Design the gear that turns a small robot's wheel shaft, at 225 rpm unloaded and 0.21 N m when the wheel is jammed. It sits between two 3 x 7 x 2 mm ball bearings whose facing sides are 6.5 mm apart; each has an inner ring of 4.3 mm outside diameter and an outer ring of 5.7 mm bore. Measured from the inner bearing's face, a 17-tooth acetal pinion (module 0.5, pressure angle 20 degrees, 3.5 mm face) has its middle plane at 3.1 mm, on a centre 16.5 mm away. The shaft is a 3 mm D, 2.5 mm across the flat, which begins at 0.1 mm. The gear also keeps the shaft from sliding, in a closed, unlubricated case, and 10,000 are needed a year.

With 66 teeth between the centres, this gear gets 49. The teeth are an easy load for moulded acetal: 210 N mm / 12.25 mm is 17 N. The D-bore is the hard part. I let the hub fill the gap between the bearings, less 0.1 mm at each end, which makes it 6.3 mm long. Spread evenly, the pressure on its flat is then about 57 MPa at stall, against 65 for acetal. A hub no longer than the 3.3 mm face would fail.

The hub's ends step down to 4.9 mm, so they touch only the inner rings. A slit lets the hub spring open over the shaft, and the bore is 0.09 mm small to grip it.

The rim is 3.3 mm wide on a 2 mm web with four windows, which keeps the sections even as the plastic shrinks. Four spokes remain, each with a 1.6 mm pip. The mould fills through these pips, so the gear shrinks evenly and no gate mark can foul a bearing.

The part in build123d (millimetres):

```python
"""Output gear. Its middle plane is z = 0, 3.1 mm from the inner bearing's face, and z runs toward the outer bearing.
GEAR_Z, INNER_BEARING_Z and OUTER_BEARING_Z count from a plane 2.9 mm behind that face."""

import math
from build123d import *

LOW = (Align.CENTER, Align.CENTER, Align.MIN)
SIDES = (-1, 1)
DRAFT = 0.6  # degrees, the least on the slit's walls
LEAD_IN = 0.3
SHAFT_D = 3
SHAFT_FLAT = 2.5
GEAR_GRIP = 0.09
SLIT = 1
BEARING_W = 2
INNER_BEARING_Z = 0.9
OUTER_BEARING_Z = 9.4
END_FLOAT = 0.1
MODULE = 0.5
GEAR_TEETH = 49
PRESSURE_ANGLE = 20
THINNED = 0.06
GEAR_Z, GEAR_FACE, GEAR_WEB, GEAR_STEP_D, GEAR_STEP = 6, 3.3, 2, 4.9, 0.3  # the middle plane's place, the widths of rim and web, the diameter and height of the hub's end steps
GEAR_RIM_D, GEAR_HUB_D, GEAR_SPOKE, GEAR_WINDOW_R = 20, 6.8, 3.2, (3.9, 9)
GEAR_ENDS = (INNER_BEARING_Z + BEARING_W + END_FLOAT - GEAR_Z, OUTER_BEARING_Z - END_FLOAT - GEAR_Z)  # the hub fills the room between the bearings
GEAR_SPOKE_ANGLES = (45, 135)  # each is a pair of spokes
GATE_PIP_AT, GATE_PIP_D = 6.5, 1.6  # a pip on each spoke takes a gate, clear of the bearings


def drafted(sketch, z0, z1, draft=DRAFT):
    """The sketch drawn from z0 to z1, up or down, its walls leaning in by the draft."""
    prisms = [Solid.extrude_taper(f if f.normal_at().Z > 0 else -f, (0, 0, abs(z1 - z0)), draft) for f in sketch.faces()]
    return [(p if z1 > z0 else p.mirror(Plane.XY)).moved(Location((0, 0, z0))) for p in prisms]


def patch(x0, x1, y0, y1):
    """A rectangle between two x and two y."""
    return Face.make_rect(abs(x1 - x0), abs(y1 - y0), Plane(origin=((x0 + x1) / 2, (y0 + y1) / 2, 0)))


def polar(r, angle, centre=(0, 0)):
    return centre[0] + r * math.cos(math.radians(angle)), centre[1] + r * math.sin(math.radians(angle))


def d_section(d):
    """A D-shaft's section, grown or shrunk to that diameter, flat toward +y."""
    with BuildSketch(mode=Mode.PRIVATE) as section:
        Circle(d / 2)
        add(patch(-d, d, SHAFT_FLAT - SHAFT_D + d / 2, d), mode=Mode.SUBTRACT)
    return section.sketch


def d_bore(z0, z1, grip):
    """The press bore for a 3 mm D-shaft. Its lead-in at z0 leaves a land for the shaft's shoulder."""
    with BuildPart(mode=Mode.PRIVATE) as bore:
        extrude(d_section(SHAFT_D - grip).moved(Location((0, 0, z0))), z1 - z0, dir=(0, 0, 1))
        add(drafted(d_section(SHAFT_D - grip + LEAD_IN), z0, z0 + 4 * LEAD_IN / 3, 25))
    return bore.part


def gear_outline(teeth):
    """Involute teeth, the first on +x; each flank is the arc through three points of its involute."""
    pitch = MODULE * teeth / 2
    base, tip, root = pitch * math.cos(math.radians(PRESSURE_ANGLE)), pitch + MODULE, pitch - 1.25 * MODULE
    involute = lambda r: math.tan(math.acos(base / r)) - math.acos(base / r)
    half = lambda r: math.degrees((math.pi * MODULE / 2 - THINNED) / (2 * pitch) + involute(pitch) - involute(max(r, base)))
    start = max(base, root)
    radii = (start, (start + tip) / 2, tip)
    with BuildSketch(mode=Mode.PRIVATE) as outline:
        with BuildLine():
            for k in range(teeth):
                at = 360 * k / teeth
                for s in SIDES:
                    ThreePointArc(*[polar(r, at + s * half(r)) for r in radii])
                    if start > root:
                        Line(polar(root, at + s * half(root)), polar(start, at + s * half(start)))
                Line(polar(tip, at - half(tip)), polar(tip, at + half(tip)))
                Line(polar(root, at + half(root)), polar(root, at + 360 / teeth - half(root)))
        make_face()
    return outline.sketch


def gate_pips():
    return [polar(s * GATE_PIP_AT, angle) for s in SIDES for angle in GEAR_SPOKE_ANGLES]


inner, outer = GEAR_ENDS
with BuildPart() as gear:
    extrude(gear_outline(GEAR_TEETH), GEAR_FACE / 2, both=True)
    with BuildSketch(*[Plane.XY.offset(s * GEAR_FACE / 2) for s in SIDES]):
        Circle(GEAR_RIM_D / 2)
    extrude(amount=(GEAR_FACE - GEAR_WEB) / 2, both=True, mode=Mode.SUBTRACT)

    # Hub, stepped at each end to meet only the bearing's inner ring
    for d, step in ((GEAR_HUB_D, GEAR_STEP), (GEAR_STEP_D, 0)):
        with Locations((0, 0, inner + step)):
            Cylinder(d / 2, outer - inner - 2 * step, align=LOW)
    with BuildSketch() as windows:
        Circle(GEAR_WINDOW_R[1])
        Circle(GEAR_WINDOW_R[0], mode=Mode.SUBTRACT)
        for angle in GEAR_SPOKE_ANGLES:
            Rectangle(GEAR_RIM_D, GEAR_SPOKE, rotation=angle, mode=Mode.SUBTRACT)
        fillet(windows.vertices(), 0.9)
    extrude(amount=GEAR_FACE / 2, both=True, mode=Mode.SUBTRACT)
    with Locations([(*p, GEAR_WEB / 2) for p in gate_pips()]):
        Cone(GATE_PIP_D / 2 + 0.1, GATE_PIP_D / 2, outer - GEAR_WEB / 2, align=LOW)
    slit = patch(-SLIT / 2 - 0.04, SLIT / 2 + 0.04, -GEAR_WINDOW_R[0] - 1, 0)
    add(drafted(slit, inner, 0, DRAFT * outer / -inner) + drafted(slit, outer, 0), mode=Mode.SUBTRACT)
    add(d_bore(inner, outer, GEAR_GRIP), mode=Mode.SUBTRACT)

result = gear.part
```
